A drag chain brings cables to the carriage of a laser cutter. Hold its moving end, high up behind the carriage. One per machine, 300 a year.

Datum: rear lower edge of the 20 mm thick aluminium carriage plate, y rearward, z up, x from the plate's middle.
- The plate's rear edge is the only place to fix to.
- The chain lies across the carriage, underside at z = 181, middle at y = 206. Four M5 threads in its underside: x = 52 and 72, y = 176 and 236.
- An oil distributor hangs on the side toward the motor: two M5 lugs at x = 0, z = 69 and 107.
- A cover surrounds everything: side walls at x = ±88, rear wall at y = 256. The chain leaves through an opening with 2 mm of play above and below.

Chain and cables weigh on it with about 25 N and are shaken at 0.7 g.

One folded sheet links the two places: an upright against the plate's rear edge, then a shelf running back under the chain. It is 6 mm S235, laser-cut, bent once and powder-coated.

The shelf's top is at z = 181, right under the chain, and reaches back to y = 254, 2 mm short of the cover. The width of 160 mm leaves 8 mm at each side wall.

Three M6 screws in one row at z = 10, mid-thickness of the plate, hold it. The 25 N at 206 mm make 5.2 N m; across 160 x 6 mm that is 5 MPa. The screws are 16 mm long and reach 10 mm into the plate.

Stiffness is the weak side, and it sets the thickness. In 3 mm sheet, upright and shelf together would let the chain sag by about 4 mm, 3.4 mm under its 25 N and 0.7 mm under the shelf's own 9 N. That misses the 2 mm of play by 2 mm, and by 5 mm when shaken at 0.7 g, so the chain would rest on the lower edge of its opening. In 6 mm sheet the sag under the chain falls with the cube of the thickness to 0.4 mm, and the shelf's own weight, now 19 N, adds 0.2 mm. That makes 0.6 mm, 1 mm when shaken. The chain's rear edge, at y = 241, sinks further: 0.7 mm, and 1.2 mm when shaken, which leaves 0.8 mm of the play. In 5 mm sheet it would sink 1.2 mm, and 2 mm when shaken, the whole play. The M5 screws are 16 mm long, at the distributor and at the chain. The edge must still be checked for chafing on the first machine.

Two clinch nuts in the upright take the distributor, since nobody can reach behind it.

The part in FreeCAD (millimetres):

```python
"""Chain shelf. Carries the X chain's moving end. The brief's datum lies at y = 232, z = 1062 here."""

import FreeCAD as App
import Part
from FreeCAD import Vector

SHELF_T = 6  # this shelf, which keeps the chain off the edge of its opening
X, Y, Z = Vector(1, 0, 0), Vector(0, 1, 0), Vector(0, 0, 1)


def row(count, pitch, centre=0):
    """Evenly spaced places about a centre."""
    return [centre + (k - (count - 1) / 2) * pitch for k in range(count)]


def about(centre, size):
    """A span about a centre."""
    return centre - size / 2, centre + size / 2


def rods(way, spots, d, length):
    """Cylinders that start at the spots."""
    return [Part.makeCylinder(d / 2, length, spot, way) for spot in spots]


CLEARANCE = {5: 5.5, 6: 6.6}
NUT_HOLE = {5: 6.4}  # clinch nuts

CONNECTOR_FLOOR = 2.5
CHAIN_PLAY = 0.5
X_RAIL_Z = 1022
BLOCK_TOP = 40
CARRIAGE_BOTTOM = X_RAIL_Z + BLOCK_TOP
CARRIAGE_T, CARRIAGE_HALF = 20, 88
CARRIAGE_MID = CARRIAGE_BOTTOM + CARRIAGE_T / 2
X_TRAY_Z = 900
CARRIAGE_REAR = 232
SHELF_END = 490 - 4
DISTRIBUTOR = (80, 24, 20)
DISTRIBUTOR_Z = 1150
X_CHAIN_Y, X_CHAIN_END = 438, 40  # the moving end is measured on the carriage
CHAIN_WIDTH, CHAIN_THICK, CHAIN_RADIUS, CHAIN_WALL = 70, 36, 170, 10
X_CHAIN_LOW = X_TRAY_Z + CONNECTOR_FLOOR + CHAIN_PLAY + CHAIN_THICK / 2
X_CHAIN_HIGH = X_CHAIN_LOW + 2 * CHAIN_RADIUS
SHELF_Z = X_CHAIN_HIGH - CHAIN_THICK / 2
EAR = 14  # the mounting ears of a device

# The folded sheet
low, high = about(0, 2 * CARRIAGE_HALF - 16)
inner_y, inner_z = CARRIAGE_REAR + SHELF_T, SHELF_Z - SHELF_T
points = [
    (SHELF_END, SHELF_Z),
    (CARRIAGE_REAR, SHELF_Z),
    (CARRIAGE_REAR, CARRIAGE_BOTTOM),
    (inner_y, CARRIAGE_BOTTOM),
    (inner_y, inner_z),
    (SHELF_END, inner_z),
]
profile = Part.makePolygon([Vector(low, y, z) for y, z in points + points[:1]])
shelf = Part.Face(profile).extrude(X * (high - low))

# The inside radius of the bend is the sheet's thickness
for y, z, radius in [(CARRIAGE_REAR, SHELF_Z, 2 * SHELF_T), (inner_y, inner_z, SHELF_T)]:
    bend = [e for e in shelf.Edges if e.CenterOfMass.distanceToPoint(Vector(0, y, z)) < 0.01]
    shelf = shelf.makeFillet(radius, bend)

# Holes, all right through the sheet
through = 3 * SHELF_T
shelf_screws = [Vector(x, CARRIAGE_REAR - SHELF_T, CARRIAGE_MID) for x in row(3, 44)]
chain_screws = [
    Vector(X_CHAIN_END + u, y, inner_z - SHELF_T)
    for u in (12, 32)
    for y in about(X_CHAIN_Y, CHAIN_WIDTH - CHAIN_WALL)
]
distributor_nuts = [
    Vector(0, CARRIAGE_REAR - SHELF_T, z) for z in about(DISTRIBUTOR_Z, DISTRIBUTOR[1] + EAR)
]
holes = rods(Y, shelf_screws, CLEARANCE[6], through)
holes += rods(Z, chain_screws, CLEARANCE[5], through)
holes += rods(Y, distributor_nuts, NUT_HOLE[5], through)

result = shelf.cut(holes)
Part.show(result)
```
